- Hand release for the latch of a height-adjustable boat seat. The user presses its lower end toward the post. Positions are from the pivot's axis.
- Pivot: a fixed 5 mm pin between two cheeks about 26 mm apart.
- It draws a 4 mm cross pin, 15 mm above and 2 mm outward of the pivot, straight outward by 5.9 mm. The 12 mm latch that carries this pin ends 5.5 mm outward of the pivot.
- Two fixed ribs, 22.5 mm apart and 2.2 mm thick, have their undersides 7 mm above the pivot. They reach inward past 15 mm and are there to stop the swing.
- The post's surface is 32.5 mm inward.
- A fixed wall stands behind the lever, its face 4 mm inward of the pivot. It starts 7 mm above the pivot and runs up from there.
- The spring pulls back with 89 N at full travel. The hand should need less than 50 N.
- With the latch jammed by a sitter, 200 N from the hand must not break it.
- Salt, sun, wet fingers.

Fingers press about 50 mm below the pivot, against 15 mm to the cross pin. The ratio brings 89 N down to about 30 N, with the slant of the swung lever counted in.

The same ratio turns a 200 N press into 670 N at the cross pin. I carry it in two side walls about 4 mm thick, each with a 2.9 mm strap behind its slot. The slots are 4.2 x 6.8 mm, because the pin moves 1.8 mm along the lever as it swings through 21 degrees. The walls run inward to two toes, which meet the ribs.

PA6-GF30 gives the strength without rust, and one moulding makes paddle, walls and toes. The face is a 3.5 mm skin, 39 mm wide at the shoulders, stiffened behind by ribs. Sixteen raised dots give wet fingers a grip. The part draws face up, and one side core forms both pivot hole and slots.

CAD program (FreeCAD, mm):

```python
"""Lever, at rest. x runs outward from the post's axis and z up from the latch's axis, so the pivot's axis is at x 69, z -15."""

import FreeCAD as App
import Part
from FreeCAD import Vector
from math import atan2, cos, radians, sin, tan

MOULD_DRAFT = 0.6
STOP_Z = -8
LEVER_W, LEVER_WALL, LEVER_TOP, LEVER_X, LEVER_BACK, RELIEF_R = 25, 2.5, 10, 83, 66, 8
PADDLE_W, PADDLE_T, SHOULDER_Z, TIP_W, TIP_X, TIP_Z = 39, 3.5, -29, 26, 88.5, -79
DOT_ROWS, DOT_Z, DOT_PITCH = (3, 4, 5, 4), -52, (5.2, 7.2)
PIVOT_X = 69
PIVOT_Z = -15
SWING = 21
PIVOT_D = 5
LINK_X = 71
LINK_D = 4
LEVER_SIDE = 4  # the side walls pull the link pin, also when the latch is loaded


def lean(height, angle=MOULD_DRAFT):
    return height * tan(radians(angle))


def outline(*corners, inset=0):
    """A wire through corners (u, v); a third number rounds that corner. An inset needs them counterclockwise."""
    points = [Vector(c[0], c[1], 0) for c in corners]
    sides = [(q - p).normalize() for p, q in zip(points, points[1:] + points[:1])]
    bends = []
    for i, corner in enumerate(corners):
        before, after = sides[i - 1], sides[i]
        inward = Vector(0, 0, 1).cross(before + after)
        point = points[i] + inward * (inset / (1 + before.dot(after)))
        if len(corner) == 3:
            convex = before.cross(after).z > 0
            radius = corner[2] - inset if convex else corner[2] + inset
            turn = before.getAngle(after)
            reach = radius * tan(turn / 2)
            middle = point + (after - before).normalize() * (radius / cos(turn / 2) - radius)
            bends.append((point - before * reach, middle, point + after * reach))
        else:
            bends.append((point,))
    edges = []
    for bend, following in zip(bends, bends[1:] + bends[:1]):
        if len(bend) == 3:
            edges.append(Part.Arc(*bend).toShape())
        edges.append(Part.LineSegment(bend[-1], following[0]).toShape())
    return Part.Wire(edges)


def both_sides(*half):
    """The corners of an outline that is symmetric about u = 0, from one half of them."""
    return [*half, *[(-u, *rest) for u, *rest in half[::-1]]]


def extrude_across(wire):
    """A wire drawn in side view, extruded across the whole lever."""
    face = Part.Face(wire).rotated(Vector(0, 0, 0), Vector(1, 0, 0), 90)
    return face.translated(Vector(0, PADDLE_W, 0)).extrude(Vector(0, -2 * PADDLE_W, 0))


def across(*corners):
    """An outline in side view, extruded across the whole lever."""
    return extrude_across(outline(*corners))


def drafted(corners, x, length):
    """An outline in front view, extruded outward from x and narrowing by the mould's draft."""
    far = outline(*corners, inset=lean(length)).translated(Vector(0, 0, length))
    solid = Part.makeLoft([outline(*corners), far], True, True)
    # turns x to y, y to z and z to x
    return solid.rotated(Vector(0, 0, 0), Vector(1, 1, 1), 120).translated(Vector(x, 0, 0))


def swung(u, v):
    """Where a point of the lever lies at rest that is u, v from the pivot when the paddle is pressed home."""
    a = radians(SWING)
    return PIVOT_X + u * cos(a) - v * sin(a), PIVOT_Z + u * sin(a) + v * cos(a)


TOE = swung(-15, STOP_Z - PIVOT_Z)


def lever_side(back):
    """In side view, all that lies behind the lever's front, or behind the inside of its skin."""
    top = LEVER_TOP - min(back, LEVER_WALL)
    tip = Vector(TIP_X - back, TIP_Z, 0)
    bend = Vector(LEVER_X - back, DOT_Z, 0)
    straight = Part.makePolygon([
        tip,
        Vector(TIP_X - back, TIP_Z - 30, 0),
        Vector(0, TIP_Z - 30, 0),
        Vector(0, top + lean(LEVER_BACK, 1), 0),
        Vector(LEVER_X - back, top - lean(LEVER_X - LEVER_BACK, 1), 0),
        bend,
    ])
    # the paddle's curve leaves the straight front tangentially
    out, drop = TIP_X - LEVER_X, DOT_Z - TIP_Z
    radius = (out**2 + drop**2) / (2 * out)
    a = atan2(out, drop)
    middle = bend + Vector(radius * (1 - cos(a)), -radius * sin(a), 0)
    curve = Part.Arc(bend, middle, tip).toShape()
    side = extrude_across(Part.Wire(straight.Edges + [curve]))
    corner = Vector(LEVER_X - back, 0, top)
    edge = min(side.Edges, key=lambda e: (e.CenterOfMass - corner).Length)
    return side.makeFillet(6 - back, [edge])


def lever_hollow():
    """The room behind the lever and between its side walls, which end in the toes that stop it."""
    skin, sky = LEVER_X - PADDLE_T + 1, LEVER_TOP + 30
    inner = (LEVER_W - 2 * LEVER_SIDE + 0.6) / 2
    between = drafted(both_sides((inner, -50), (inner, 50)), TOE[0] - 1, 40)
    walls = across(
        (skin, PIVOT_Z - 7.8),
        (PIVOT_X, PIVOT_Z - 7.5),
        (TOE[0], TOE[1] - 6.5),
        TOE,
        (LEVER_BACK, TOE[1] + lean(LEVER_BACK - TOE[0], SWING)),
        (LEVER_BACK, sky),
        (skin, sky),
    ).cut(between)
    # the notch in the top clears the latch's tail
    notch = Part.makeCylinder(RELIEF_R, sky, Vector(LEVER_BACK - 0.5, 0, 0))
    return (
        lever_side(PADDLE_T)
        .fuse(across((0, 0), (LEVER_BACK, 0), (LEVER_BACK, sky), (0, sky)))
        .cut(walls)
        .fuse(notch)
        .removeSplitter()
    )


def lever_holes():
    """The pivot's bearing and the link pin's slot"""
    bearing = Part.makeCylinder(
        PIVOT_D / 2 + 0.1, 2 * PADDLE_W, Vector(PIVOT_X, PADDLE_W, PIVOT_Z), Vector(0, -1, 0)
    )
    r = (LINK_D + 0.2) / 2
    low, high = 0.8 - 2.6 / 2, 0.8 + 2.6 / 2
    a, b = Vector(LINK_X + r, low, 0), Vector(LINK_X + r, high, 0)
    c, d = Vector(LINK_X - r, high, 0), Vector(LINK_X - r, low, 0)
    slot = Part.Wire([
        Part.LineSegment(a, b).toShape(),
        Part.Arc(b, Vector(LINK_X, high + r, 0), c).toShape(),
        Part.LineSegment(c, d).toShape(),
        Part.Arc(d, Vector(LINK_X, low - r, 0), a).toShape(),
    ])
    return [bearing, extrude_across(slot)]


root = TOE[0] - 1
spread = lean(LEVER_X - root)
half = [
    (TIP_W / 2 + spread, TIP_Z, 2),
    (PADDLE_W / 2 - 3 + spread, DOT_Z - 10, 30),
    (PADDLE_W / 2 + spread, SHOULDER_Z, 1),
    (LEVER_W / 2 + 0.2, SHOULDER_Z + 5, 1),
    (LEVER_W / 2 + 0.2, LEVER_TOP + 4),
]
ridge = across(
    (LEVER_X - 1, DOT_Z + 2),
    (LEVER_X - 13, DOT_Z - 13, 1),
    (TIP_X - PADDLE_T, TIP_Z + 1),
    (TIP_X - PADDLE_T - 0.5, TIP_Z + 7),
)  # for the finger tips
rib = across(
    (LEVER_X - 1, -6),
    (PIVOT_X + 3.5, -8),
    (PIVOT_X + 3.5, SHOULDER_Z),
    (LEVER_X - 4, DOT_Z - 12),
    (LEVER_X - 0.5, DOT_Z - 13),
)  # stiffens the neck
ribs = []
for side_view, apart in ((ridge, LEVER_W - 4), (rib, 11)):
    section = outline((0, -1), (20, -1 - lean(20)), (20, 1 + lean(20)), (0, 1))
    blade = (
        Part.Face(section)
        .translated(Vector(LEVER_X - 14, apart / 2, -100))
        .extrude(Vector(0, 0, 200))
    )
    ribs.append(side_view.common(blade.fuse(blade.mirror(Vector(0, 0, 0), Vector(0, 1, 0)))))

lever = drafted(both_sides(*half), root, TIP_X - root).common(lever_side(0))
# the rim of the front: not the edges that run to the back, nor those across the front
rim = [
    e
    for e in lever.Edges
    if e.BoundBox.XMin > LEVER_BACK
    and (abs(e.CenterOfMass.y) > 1 or e.CenterOfMass.z < TIP_Z + 1)
]
lever = lever.makeFillet(1, rim)
lever = lever.cut(lever_hollow())
for pair in ribs:
    lever = lever.fuse(pair)

dots = []
for row, count in enumerate(DOT_ROWS):
    z = DOT_Z - row * DOT_PITCH[1]
    x = LEVER_X + (TIP_X - LEVER_X) * ((DOT_Z - z) / (DOT_Z - TIP_Z)) ** 2
    for i in range(count):
        y = (i - (count - 1) / 2) * DOT_PITCH[0]
        dots.append(Part.makeCone(1.5, 0.5, 1.3, Vector(x - 0.6, y, z), Vector(1, 0, 0)))
lever = lever.multiFuse(dots)

for hole in lever_holes():
    lever = lever.cut(hole)

result = lever.removeSplitter()
Part.show(result)
```
